In a gear grinding machine a cast splash plate keeps grinding oil from the operator. It needs two small covers, and one part should serve in both places.

- Sight slot: 30 mm wide and 58 mm high. It is to be covered while grinding and opened by undoing a single screw. The plate has an M6 thread 15 mm below the slot and 4 mm to one side of its middle.
- Drip edge: at the plate's foot, oil must drop from an edge that stands out past the casting. There are two M6 threads, 62 mm apart and 24 mm above the foot's edge.
- At each thread in use, a clamp of 38 × 22 mm presses on the cover.
- The load is spray only, from a supply of 120 l/min.
- Operators handle the part with bare hands.
- Two per machine, 80 a year.

One flat plate does both jobs, so the shop cuts 80 like pieces a year and bends none. It is laser-cut from 2.28 mm DC01, tumbled to take off the burr and painted. Spray alone puts no real load on it.

At 46 × 100 mm it laps 8 mm over each side of the 30 mm slot, and its length takes in the screw below the slot.

The two 6.6 mm holes are 62 mm apart and lie 4 mm off the plate's middle line. That offset makes the drip edge work: the lower edge is 27 mm from the holes, so it stands 3 mm past the casting. With holes on the middle line it would end 1 mm short, and oil would creep along the casting.

Over the sight slot only one hole has a screw. The other stays open in front of the slot and lets a little spray through, which I accept for having one part. The corners are rounded to 3 mm for the hands.

The part in OpenSCAD (millimetres):

```openscad
// Splash shutter.

$fn = 96;

eps = 0.01;
clearance_6 = 6.6;
sheet = 2.28;
shutter = [46, 100];
shutter_corner = 3;
shutter_holes = [[4, -31], [4, 31]];

module rounded_rectangle(size, r) {
    offset(r)
        square([size[0] - 2 * r, size[1] - 2 * r], center = true);
}

module splash_shutter() {
    difference() {
        linear_extrude(sheet)
            rounded_rectangle(shutter, shutter_corner);
        for (place = shutter_holes)
            translate([place[0], place[1], -eps])
                cylinder(d = clearance_6, h = sheet + 2 * eps);
    }
}

splash_shutter();
```
